- Removable lid over a 265 mm square service opening in a transformer tank's side, below the oil level.
- Datum: the middle of the opening, on the gasket's outer face. The gasket is 335 mm square.
- Twelve M10 bolts on a 300 mm square, pitch 100 mm. Their shoulders, 13 mm in diameter and 13.5 mm long, stop on the frame behind the gasket. The gasket is 6.5 mm thick when fitted and may be squeezed to 5.5 mm.
- A sheet guard hides the bolts from outsiders. It slides on forward, and the lid must hold its rear edge.
- The guard's 2 mm rear wall lies 171 to 173 mm behind the datum. Its two slots, 36 × 12 mm, are centred 60 mm above and below the datum and 4 mm out.
- The guard's front is 19.5 mm out; bolt heads are 9.2 mm high.
- Load: 56 kPa. Outdoors, −25 to 40 °C.
- 300 a year.

The lid must press a gasket evenly and also hold a guard, in little depth. Heads of 9.2 mm under a guard 19.5 mm out leave about 10 mm for the plate, so it is 8 mm S355.

At 56 kPa the oil pushes with 0.056 × 265² = 3.9 kN, or 330 N a bolt. Taken as supported along the bolt lines, the plate sees 0.29 × 0.056 × 300² / 8² ≈ 23 MPa, so it stays flat without ribs. With 8 mm of plate, the 13.5 mm shoulders stop the gasket at the 5.5 mm allowed.

The outline is 335 mm square, as the gasket. The holes are 14 mm, which leaves 0.5 mm round each shoulder.

Two tongues, 30 mm wide and 12 mm long, stand out of the rear edge. They pass through the guard's slots with 3 mm to spare at each side and reach 6.5 mm beyond its wall. Laser cutting makes them in one with the plate, so the guard needs no fasteners there.

The part in CadQuery (millimetres):

```python
"""Handhole cover. Two tongues on its rear edge hold the guard."""

import cadquery as cq

COVER_T = 8
COVER_HOLE = 14
HANDHOLE_SIZE = 265
HANDHOLE_RIM = 35
HANDHOLE_BOLTS = [(a * (HANDHOLE_SIZE + HANDHOLE_RIM) / 6, b * (HANDHOLE_SIZE + HANDHOLE_RIM) / 6) for a in (-3, -1, 1, 3) for b in (-3, -1, 1, 3) if 3 in (abs(a), abs(b))]
HANDHOLE_EDGE, TONGUE_W, TONGUE_L, TONGUE_V = HANDHOLE_SIZE / 2 + HANDHOLE_RIM, 30, 12, (-60, 60)

tongues = (
    cq.Workplane("XY")
    .pushPoints([(-HANDHOLE_EDGE, v) for v in TONGUE_V])
    .rect(2 * TONGUE_L, TONGUE_W)
    .extrude(COVER_T)
    .edges("|Z")
    .fillet(4)
)

cover = (
    cq.Workplane("XY")
    .rect(2 * HANDHOLE_EDGE, 2 * HANDHOLE_EDGE)
    .extrude(COVER_T)
    .edges("|Z")
    .fillet(15)
    .union(tongues)
    .faces(">Z")
    .workplane(origin=(0, 0, 0))
    .pushPoints(HANDHOLE_BOLTS)
    .hole(COVER_HOLE)
)

result = cover
```
